Two removable wire frames stand at the sides of an incubator chamber. Each has two level rails near the floor that carry a water tray between them; all four are to be one part.

- Uprights: 6 mm rods, 395 mm apart between centres. The rail runs past both, 41 mm above the chamber floor, and is joined to them.
- The rail may reach 20 mm beyond each upright's centre.
- Tray: its flat rim lies across two rails set 131 mm apart. With 250 mL of water it puts about 3 N on each.
- Two cross rods of 6 mm lie on top of the rail, 6 mm inside the uprights' centres, and are joined to it.
- On the inner rails, a hook with a 6 mm opening drops over the rail 12 mm inside each upright.
- Permanently humid air, 70% ethanol, 120 °C dry heat.
- 2,400 a year.

A straight round rod is enough here, and it is the easiest shape to wipe. I saw it from 304 stainless rod, which takes the wet air and the disinfection, and polish it with the welded frame. Sawn ends could cut a hand that reaches for the tray, and polishing alone may leave their burrs, so I brush both ends round by about 0.3 mm before welding.

The diameter is 6 mm, the most that the hooks admit. It also equals the uprights, so a resistance weld heats both rods alike. With 3 N in the middle of the 395 mm span, the sag is FL³/48EI = 0.3 mm. A 4 mm rod would sag five times as much.

The length is 411 mm, so 8 mm stands beyond each upright's centre. That keeps the weld off the rod's end, where the softened metal could squeeze out.

Both ends are alike and there are no bends, so one part fits all four places and can't be put in the wrong way round.

The model, in FreeCAD:

```python
"""Rack rail, drawn standing on one end at z = 0; in the frame it lies level, with that end 8 mm beyond an upright's centre. The brushed rounding of the ends is not drawn."""

import FreeCAD as App
import Part
from FreeCAD import Vector

ROD = 6
RAIL_L = 411

result = Part.makeCylinder(ROD / 2, RAIL_L)
Part.show(result)
```
